- A glass lifter's chassis slides sideways on its front axle. This second bar, parallel to the axle and 72 mm behind it, keeps the axle and its end plates from turning.
- Travel: 50 mm each way from the middle. The drive switches off 2 mm before the end plates would touch.
- It runs in two dry composite bushes of 25 mm bore, in a tube 306 mm long.
- A 12 mm plate closes off each end, with an 11 mm hole on the bar's axis.
- The shift actuator pushes one plate with up to 4 kN, 85 mm above the two bars. The axle, 35 mm thick, shares that couple.
- Close to the floor: grit, splashes. Needed: 150 a year.

Length follows from travel: half the tube, 153 mm, plus 50 of stroke and 2 of overrun is 205 mm. The shaft is 410 mm long.

It is one plain diameter, 24.94 mm, to run freely in the 25 mm bushes. With no steps it can be ground from end to end. Both ends are faced and tapped M10, 22 mm deep, so that a bolt through each plate pulls it square against the shaft's end.

The actuator's couple is 4 kN × 85 mm = 340 N·m. The thicker axle takes most of it. Even a third here gives 113,000 / 1,520 = 74 MPa, low for 42CrMo4.

The surface matters more than the strength. Dry bushes wear quickly on a rusty or scored shaft, so it is hard chromed after grinding. A layer 0.02 mm thick adds 0.04 mm to the diameter, so the steel is ground to 24.90 mm and the chrome polished to the finished 24.94 mm.

The model, in CadQuery:

```python
"""Guide shaft."""

import cadquery as cq

SHIFT = 50
PITCH = {3: 0.5, 4: 0.7, 5: 0.8, 6: 1, 8: 1.25, 10: 1.5, 12: 1.75, 16: 2, 20: 2.5, 9.73: 0.907, 13.16: 1.337}
SLIP = 0.06
GUIDE_D = 25
GUIDE_HALF = 153
OVERRUN = 2
SHOULDER_X = GUIDE_HALF + SHIFT + OVERRUN


def tap(body, side, d, depth):
    """A blind tapped hole, drilled three pitches deeper."""
    return body.faces(side).workplane().cboreHole(round(d - PITCH[d], 1), d, depth, depth + 3 * PITCH[d])


thread = 10

part = (
    cq.Workplane("XY")
    .circle((GUIDE_D - SLIP) / 2)
    .extrude(SHOULDER_X, both=True)
    .edges("%CIRCLE and (>Z or <Z)")
    .chamfer(1)
)
for side in (">Z", "<Z"):
    part = tap(part, side, thread, 2 * thread + 2)

result = part
```
